One phase path of a 24-tooth motor stator: four coils in series. Radii are from the motor axis, heights from the steel's end face at the lead end.

- Teeth stand 15° apart. Coated, each is 3.1 mm wide and 13.6 mm long, with its corners rounded to 0.6 mm, and free from radius 24.6 to 35.3 mm. Shoes close the inner end to 1.25 mm slots.
- Coils sit on the 1st, 2nd, 7th and 8th tooth, wound +, −, −, +, with 184 turns in all. Other phases fill the teeth between; their coils rise 3.2 mm at the outer end and up to 3.9 mm farther in.
- Keep 1 mm clear between neighbouring coils.
- Both ends finish in joints at radius 32.2 mm, height 5 mm, 3° past the 1st and the 9th tooth.
- At the plain end, rise no more than 3.5 mm past the steel.
- 2.2 A rms steady, 7.4 A for two seconds, at up to 120 °C.
- 30,000 groups a year.

Shoes stop a finished coil from going on, so a needle winds the wire straight onto the teeth. One unbroken length makes all four coils and leaves only two ends to join. Soft enamelled copper wire of 0.5 mm, with 0.475 mm of metal, runs at about 12 A/mm² under steady load, which relies on a cooled core.

Each coil has 46 turns. The slot widens outward, so the layers step back from the shoe: one there, four at the yoke. Just over 1 mm stays free to the next coil. The turns cross the tooth ends in half circles and rise 3.1 mm at the plain end.

Every crossing is at the lead end. Short bridges join neighbouring coils. The long link passes over three foreign coils at 3.7 mm height, which leaves 0.25 mm under the wire for tape, then drops outside the fourth so that the next group's link can pass over it.

The part in build123d (millimetres):

```python
"""Coil group. Z is the motor's axis, 0 the middle of the stack and +Z the lead end, whose steel face is at FACE; the first tooth lies on +X."""

from itertools import pairwise
from math import cos, radians, sin, tan
from build123d import *

TEETH = 24
TOOTH_ANGLE = 360 / TEETH
SHEET, SHEETS = 0.35, 37  # varnish adds 0.3 in all; stacked to 13 +0.4/-0.2, with a sheet more or less as the gauge runs
FACE = SHEET * SHEETS / 2
TOOTH_W = 2.5  # 1.8 T at peak torque
SKIN = 0.3
SHOE_BACK_R = 24.6
WIRE_D, ENAMEL = 0.5, 0.005  # IEC 60317 wire has 0.475 of copper at this size over its enamel
WIRE_PITCH, WIRE_BEND_R = 0.525, 0.75
ROWS = 18
LAYER_STARTS = (0, 3, 8, 14)  # the row at which each layer begins; over 1 stays free between two coils, for the winder's needle of 0.9
TOP_LAYER = len(LAYER_STARTS) - 1
FIRST_ROW_X = SHOE_BACK_R + WIRE_PITCH / 2
LAST_ROW_X = FIRST_ROW_X + (ROWS - 1) * WIRE_PITCH
WIRE_BOW = 0.05  # the turns bear on the tooth's corners and stand off its flanks
FIRST_LAYER_Y = TOOTH_W / 2 + SKIN + WIRE_BOW + WIRE_D / 2
TOP_LAYER_Y = FIRST_LAYER_Y + TOP_LAYER * WIRE_PITCH
ARCH_Z = FACE - 0.6
REAR_SWELL = 0.04  # for each layer, where the layers cross
CROSSOVER_RISE, CROSSOVER_SWELL = 0.55, 0.25  # where the wire turns back over a layer
COIL_TOP = FACE + 3.2
START_X = LAST_ROW_X + 0.6  # the wire enters a coil behind its last row
GROUP = ((0, 1), (1, -1), (6, -1), (7, 1))
LOW_Z, TAIL_Z, HIGH_Z = FACE + 1.75, FACE + 2.3, FACE + 2.7  # the levels at which the wire passes behind the coils
VALLEY_Y = 3.7  # where it clears a coil's corner
LINK_WALL = 0.25
LINK_R, LINK_Z = 33.9, COIL_TOP + WIRE_D / 2 + LINK_WALL
LINK_WAY = ((LINK_R, 21, LINK_Z), (LINK_R, 30, LINK_Z), (LINK_R, 40, LINK_Z), (LINK_R, 50, LINK_Z), (LINK_R, 59, LINK_Z),
            (35.4, 69, LOW_Z + 0.3), (35.5, 78, LOW_Z), (35.4, 87, LOW_Z))  # radius, angle, level: on the coil ends, then under the next link
TRACK_BEND_R = 8
JOINT_R, JOINT_Z, JOINT_ANGLE = 32.2, FACE + 5, 3  # over a group's first tooth
SPLICE_L = 4


def polar(r, angle, z=0):
    return Vector(r * cos(radians(angle)), r * sin(radians(angle)), z)


def turned(point, teeth):
    """The like point, so many teeth further round."""
    return Vector(point).rotate(Axis.Z, teeth * TOOTH_ANGLE)


def rounded_path(corners):
    """Straights and arcs through corners (point, bend radius)."""
    points = [Vector(p) for p, _ in corners]
    edges, at = [], points[0]
    for before, corner, after, (_, r) in zip(points, points[1:], points[2:], corners[1:]):
        way_in, way_out = (corner - before).normalized(), (after - corner).normalized()
        setback = r * tan(radians(way_in.get_angle(way_out)) / 2)
        edges.append(Edge.make_line(at, corner - way_in * setback))
        at = corner + way_out * setback
        edges.append(Edge.make_tangent_arc(corner - way_in * setback, way_in, at))
    return [*edges, Edge.make_line(at, points[-1])]


def coil_passes():
    """Each pass of the wire through a slot, as (row, side, layer, swell). Turns that stay uncovered swell evenly up to the next layer."""
    passes = []
    for layer, (first, covered) in enumerate(zip(LAYER_STARTS, (*LAYER_STARTS[1:], 0))):
        rows = range(first, ROWS) if layer % 2 else range(ROWS - 1, first - 1, -1)
        new = [(row, side, layer, (row - first) / (covered - first) if row < covered else 0) for row in rows for side in (-1, 1)]
        if layer % 2:  # toward the shoe the wire lifts to turn back
            passes[-1] = (*passes[-1][:3], CROSSOVER_SWELL)
        elif layer:  # at the yoke it climbs a layer within one turn
            passes, new = passes[:-1], new[1:]
        passes += new
    return passes


def on_tooth(n, sense, x, y, z):
    """A point of the coil n teeth on; a coil of the other sense is the mirror image."""
    return turned((x, sense * y, z), n)


def coil_turns(n, sense):
    """Straight through the slots and in half circles over the tooth's ends; the wire moves on a row at the lead end."""
    passes = coil_passes()
    spots = [on_tooth(n, sense, FIRST_ROW_X + row * WIRE_PITCH, side * (FIRST_LAYER_Y + (layer + swell) * WIRE_PITCH), 0) for row, side, layer, swell in passes]
    arches = []
    for (_, side, layer, swell), (_, _, next_layer, next_swell), here, there in zip(passes, passes[1:], spots, spots[1:]):
        rise = CROSSOVER_RISE if next_layer > layer else -min(swell, next_swell) * WIRE_PITCH
        spring = Vector(0, 0, ARCH_Z + layer * REAR_SWELL + rise if side > 0 else -ARCH_Z)
        arches.append(Edge.make_tangent_arc(here + spring, (0, 0, side), there + spring))
    return [*(edge for arch, following in pairwise(arches) for edge in (arch, Edge.make_line(arch @ 1, following @ 0))), arches[-1]]


def entering(coil, z):
    """Corners from level z down behind a coil and into its first turn."""
    corners = ((START_X, z), (START_X, FACE / 2), (LAST_ROW_X, 0), (LAST_ROW_X, -ARCH_Z))
    return [(on_tooth(*coil, x, -FIRST_LAYER_Y, level), WIRE_BEND_R) for x, level in corners]


def leaving(coil, z):
    """Corners from a coil's last turn up to level z."""
    return [(on_tooth(*coil, LAST_ROW_X, TOP_LAYER_Y, level), WIRE_BEND_R) for level in (-ARCH_Z, z)]


def behind(coil, y, z):
    return on_tooth(*coil, START_X, y, z), WIRE_BEND_R


def tail(n, y, z):
    """Corners from the valley between two coil ends, up and along into the joint over tooth n."""
    corners = ((y, TAIL_Z), (y, z), (SPLICE_L / 2, z))
    return [(turned(Vector(JOINT_R, *corner).rotate(Axis.Z, JOINT_ANGLE), n), WIRE_BEND_R) for corner in corners]


def link_path():
    """From the first pair of a group to the second, past four coils of the other phases."""
    way = [(polar(*point), TRACK_BEND_R) for point in LINK_WAY]
    return rounded_path([*leaving(GROUP[1], LINK_Z), *way[:-1], (way[-1][0], 3 * WIRE_BEND_R), *entering(GROUP[2], LOW_Z)])


def coil_group_path():
    first, second, third, last = GROUP
    start_y = -VALLEY_Y - JOINT_R * tan(radians(JOINT_ANGLE))
    start = [*tail(0, start_y, JOINT_Z - WIRE_PITCH / 2)[::-1], behind(first, -VALLEY_Y, TAIL_Z), *entering(first, TAIL_Z)]
    first_bridge = [*leaving(first, LOW_Z), behind(second, VALLEY_Y, LOW_Z), *entering(second, LOW_Z)]
    second_bridge = [*leaving(third, HIGH_Z), behind(third, FIRST_LAYER_Y, HIGH_Z), behind(third, -VALLEY_Y, HIGH_Z), *entering(last, TAIL_Z)]
    finish = [*leaving(last, LOW_Z - WIRE_D), *tail(last[0] + 1, start_y - 3 * WIRE_PITCH, JOINT_Z + WIRE_PITCH / 2)]
    return [*rounded_path(start), *coil_turns(*first), *rounded_path(first_bridge), *coil_turns(*second), *link_path(),
            *coil_turns(*third), *rounded_path(second_bridge), *coil_turns(*last), *rounded_path(finish)]


path = coil_group_path()
with BuildPart() as wire:
    with BuildSketch(Plane(path[0] @ 0, z_dir=path[0] % 0)):
        Circle(WIRE_D / 2 + ENAMEL)
    sweep(path=Wire(path))

result = wire.part
```
